The back of a drone's 3.7 kg lithium battery needs a closure that the crew can pull on, and that a retaining bar can hold.

All heights are from the lower edge of the rear face, at mid-width. The battery's body is a sheet tube, 111 x 79 mm inside and 113.2 x 80 mm outside, with 1 mm corner radii inside. Its cells end 11.5 mm ahead of the rear face. A bought bow handle has two feet with M4 threads, 88 mm apart, 26 mm up. The retaining bar's M4 screw enters 47.5 mm up, at mid-width, and reaches 7 mm in. It is undone at every battery change.

The battery slides between guides 116 mm apart. In transport shocks it pulls on the screw with 91 N, and the handle sees about as much. No screw may ever reach a cell. The material must insulate and not feed a fire. We use 450 a year.

Cells lie close behind this closure, so depth is the tight dimension. I allow 11 mm in all: a 3 mm flange over the tube's end, and a skirt of 8 mm that is glued inside it with 0.1 to 0.2 mm all round.

Flame-retardant PA6 with 30% glass is moulded in a two-plate tool. At 450 a year that is worth a tool, and boss and skirt then come with the cup.

The bar's screw is turned often, and would soon strip a plastic thread. A 10 mm boss therefore takes a brass heat-set insert. Its hole is blind, 9 mm deep for a screw that reaches 7 mm, and 2 mm of plastic remain between it and the cells.

Two 4.5 mm holes take the handle's screws from inside, where their low heads fit within the skirt's depth.

The flange is 113.2 mm wide, level with the tube, and so clears the guides by 1.4 mm a side.

The model, in FreeCAD:

```python
"""Pack rear cap. The origin is in the middle of the rear face, 40 mm above its lower edge; X runs across, Y up, Z into the battery."""

import math

import FreeCAD as App
import Part
from FreeCAD import Vector

BOND = 0.1
M4_CLEAR = 4.5
DRAFT = 0.55
SHEET_T = 1.5
FOOT_H = 3
STUB_H = 13
RAIL_H = 9
FRONT_SCREW_Z = (44, 74)
PACK_H = 80
SHELL_W = 112
SHELL_T = 0.5
SHELL_BEND = 1
CAP_FLANGE = 3
CAP_WALL = 2
REAR_CAP_L = 11
HANDLE_SPAN = 88
HANDLE_Y = -14
RAIL_Z = FOOT_H + STUB_H
FLOOR_Z = RAIL_Z + RAIL_H
PACK_Z = FLOOR_Z + SHEET_T
COVER_W = SHELL_W + 2 * (SHELL_T + BOND)
SIDES = (1, -1)


def rounded_rectangle(width, height, radius, z):
    """A centred wire with round corners, at height z."""
    x, y = width / 2, height / 2
    a, b = x - radius, y - radius
    m = radius * math.sqrt(0.5)
    edges = [
        Part.LineSegment(Vector(x, -b, z), Vector(x, b, z)),
        Part.Arc(Vector(x, b, z), Vector(a + m, b + m, z), Vector(a, y, z)),
        Part.LineSegment(Vector(a, y, z), Vector(-a, y, z)),
        Part.Arc(Vector(-a, y, z), Vector(-a - m, b + m, z), Vector(-x, b, z)),
        Part.LineSegment(Vector(-x, b, z), Vector(-x, -b, z)),
        Part.Arc(Vector(-x, -b, z), Vector(-a - m, -b - m, z), Vector(-a, -y, z)),
        Part.LineSegment(Vector(-a, -y, z), Vector(a, -y, z)),
        Part.Arc(Vector(a, -y, z), Vector(a + m, -b - m, z), Vector(x, -b, z)),
    ]
    return Part.Wire([e.toShape() for e in edges])


def drafted_block(width, height, radius, start, end):
    """A rounded block that narrows by the draft from start to end."""
    inset = abs(end - start) * math.tan(math.radians(DRAFT))
    return Part.makeLoft([
        rounded_rectangle(width, height, radius, start),
        rounded_rectangle(width - 2 * inset, height - 2 * inset, radius - inset, end),
    ], True, True)


def pack_cap(width, length):
    """A cup that opens toward +Z, with a flange that covers the shell's end."""
    w, h = SHELL_W - 2 * (SHELL_T + BOND), PACK_H - 2 * (SHELL_T + BOND)
    flange = Part.Face(rounded_rectangle(width, PACK_H, CAP_WALL + 1, 0)).extrude(Vector(0, 0, CAP_FLANGE))
    skirt = drafted_block(w, h, SHELL_BEND, CAP_FLANGE, length)
    hollow = drafted_block(w - 2 * CAP_WALL, h - 2 * CAP_WALL, 1.2, length, CAP_FLANGE)
    return flange.fuse(skirt).cut(hollow)


GATE_Z = FRONT_SCREW_Z[1] - PACK_Z


def make_pack_rear_cap():
    cap = pack_cap(COVER_W, REAR_CAP_L)
    gate_y = GATE_Z - PACK_H / 2
    cap = cap.fuse(Part.makeCone(5, 4.8, REAR_CAP_L - CAP_FLANGE, Vector(0, gate_y, CAP_FLANGE)))
    # for the heat-set insert
    cap = cap.cut(Part.makeCone(2.52, 2.4, REAR_CAP_L - CAP_WALL, Vector(0, gate_y, 0)))
    for s in SIDES:
        cap = cap.cut(Part.makeCylinder(M4_CLEAR / 2, CAP_FLANGE, Vector(s * HANDLE_SPAN / 2, HANDLE_Y, 0)))
    return cap.removeSplitter()


result = make_pack_rear_cap()
Part.show(result)
```
